- Upright side plate of a feeder that unrolls a 70 mm belt of sterile needle sets, past a pick-up table.
- Datum: x out from the machine's centre plane, y up from the deck.
- Supply roll, 176 mm, on an axle at (320, 100). NEMA 17 drum motor at (190, 100).
- Table top at y 230, from x 140 to 280, on M4 threads at (165, 216) and (255, 216). M4 sensor at (250, 237).
- The belt comes over a 20 mm roller at (300, 220) and turns back round another at (128, 220).
- All axles are shoulder screws with M6 threads, 60 mm long, held at one end.
- The deck is 10 mm thick, with M4 screws from below at x 165 and 340.
- A roll of used paper beside the feeder reaches x 122 and y 82.
- Belt pull up to 22 N. 100 a year.

All rollers hang from one side so that a new belt slips on over their free ends. That makes this a single flat plate whose hole positions matter: laser-cut aluminium, drilled in a jig and anodised.

It is 8 mm thick for its threads. The M6 axles get more than one diameter of grip, and the M4 threads in the lower edge keep 2 mm of metal on each side. Those are 12 mm deep for screws that come 10 mm through the deck.

The outline follows what it carries. A nose reaches in to x 119 to hold the turning roller. Carried straight down, that edge would hit the used paper, which reaches x 122. Below the nose the plate therefore steps back to x 150 and leaves 28 mm.

The motor's 22 mm pilot gets a 22.4 mm hole. A window of 60 x 150 mm lies between the roll's axle and the motor.

The model, in build123d:

```python
"""Needle plate."""

import math
from build123d import *

Y = Vector(0, 1, 0)
Z = Vector(0, 0, 1)
PITCH = {2: 0.4, 3: 0.5, 4: 0.7, 5: 0.8, 6: 1, 8: 1, 19: 1, 22: 1}  # ISO metric; from M8 they are fine
CLEAR = {2: 2.4, 3: 3.4, 4: 4.5, 5: 5.5, 6: 6.6}
NEMA17 = (31, 22)
FEED_T = 8
ROLLER_D = 20
FEED_REEL, FEED_DRUM, FEED_ROLLER_X, TABLE_X, TABLE_Z, FEED_SENSOR = (320, 100), (190, 100), 300, (140, 280), 230, (250, 237)
NOSE_ROLLER_X = TABLE_X[0] - ROLLER_D / 2 - 2  # the needle belt leaves its table over a roller, so that the sheaths stay on it
FEED_FEET = (165, 340)


def grid(xs, ys, zs):
    """All points of the given coordinates; each is one number or several."""
    xs, ys, zs = ((v,) if isinstance(v, (int, float)) else v for v in (xs, ys, zs))
    return [(x, y, z) for x in xs for y in ys for z in zs]


def pair(pitch, middle=0):
    return middle - pitch / 2, middle + pitch / 2


def boss(d, points, way, length, mode=Mode.ADD):
    with Locations([Plane(p, z_dir=way) for p in points]):
        Cylinder(d / 2, length, align=(Align.CENTER, Align.CENTER, Align.MIN), mode=mode)


def cone(d, points, into, angle):
    with Locations([Plane(p, z_dir=into) for p in points]):
        Cone(d / 2, 0, d / 2 / math.tan(math.radians(angle / 2)), align=(Align.CENTER, Align.CENTER, Align.MIN), mode=Mode.SUBTRACT)


def bore(d, points, into, depth, lead_in=0):
    boss(d, points, into, depth, Mode.SUBTRACT)
    if lead_in:
        with Locations([Plane(p, z_dir=into) for p in points]):
            Cone(d / 2 + lead_in, d / 2, lead_in, align=(Align.CENTER, Align.CENTER, Align.MIN), mode=Mode.SUBTRACT)


def tapped(m, points, into, depth):
    """Blind threads; the tap drill goes three pitches deeper."""
    core, deep = m - PITCH[m], depth + 3 * PITCH[m]
    bore(m, points, into, depth)
    bore(core, points, into, deep)
    cone(core, [Vector(p) + into * deep for p in points], into, 118)


def oblong(xs, ys, near=3, far=3):
    return rounded([(xs[0], ys[0], near), (xs[1], ys[0], near), (xs[1], ys[1], far), (xs[0], ys[1], far)])


def rounded(corners):
    """A face through corners (x, y, radius)."""
    with BuildSketch(mode=Mode.PRIVATE) as outline:
        with BuildLine():
            Polyline([c[:2] for c in corners], close=True)
        make_face()
        for x, y, radius in corners:
            if radius:
                fillet(outline.vertices().sort_by_distance((x, y))[0], radius)
    face = outline.face()
    return face if face.normal_at().Z > 0 else -face


def feed_plate(outline, reel, drum, feet, axle=6):
    extrude(outline, amount=FEED_T, dir=-Z)
    bore(axle, [(*reel, 0)], -Z, FEED_T)
    bore(NEMA17[1] + 0.4, [(*drum, 0)], -Z, FEED_T)  # NEMA 17 face
    bore(CLEAR[3], grid(pair(NEMA17[0], drum[0]), pair(NEMA17[0], drum[1]), 0), -Z, FEED_T)
    tapped(4, grid(feet, 0, -FEED_T / 2), Y, 12)


TABLE_HOLES = grid(pair(90, sum(TABLE_X) / 2), TABLE_Z - 14, 0)
FEED_ROLLER, NOSE_ROLLER = ((x, TABLE_Z - ROLLER_D / 2) for x in (FEED_ROLLER_X, NOSE_ROLLER_X))


def tape_plate(inner_edge, rollers):
    with BuildPart() as plate:
        feed_plate(rounded([(360, 0, 2), (360, 120, 30), (318, 246, 12), (236, 246, 6), (226, TABLE_Z - 1, 6), *inner_edge]), FEED_REEL, FEED_DRUM, FEED_FEET)
        extrude(oblong((230, 290), (35, 185), 15, 15), amount=FEED_T, dir=-Z, mode=Mode.SUBTRACT)
        bore(6, [(*at, 0) for at in rollers], -Z, FEED_T)
        bore(4, [*TABLE_HOLES, (*FEED_SENSOR, 0)], -Z, FEED_T)
    return plate.part


nose, foot = NOSE_ROLLER_X - 9, FEED_FEET[0] - 15

result = tape_plate([(nose, TABLE_Z - 1, 6), (nose, TABLE_Z - 22, 6), (foot, TABLE_Z - 80, 30), (foot, 0, 2)], [FEED_ROLLER, NOSE_ROLLER])
```
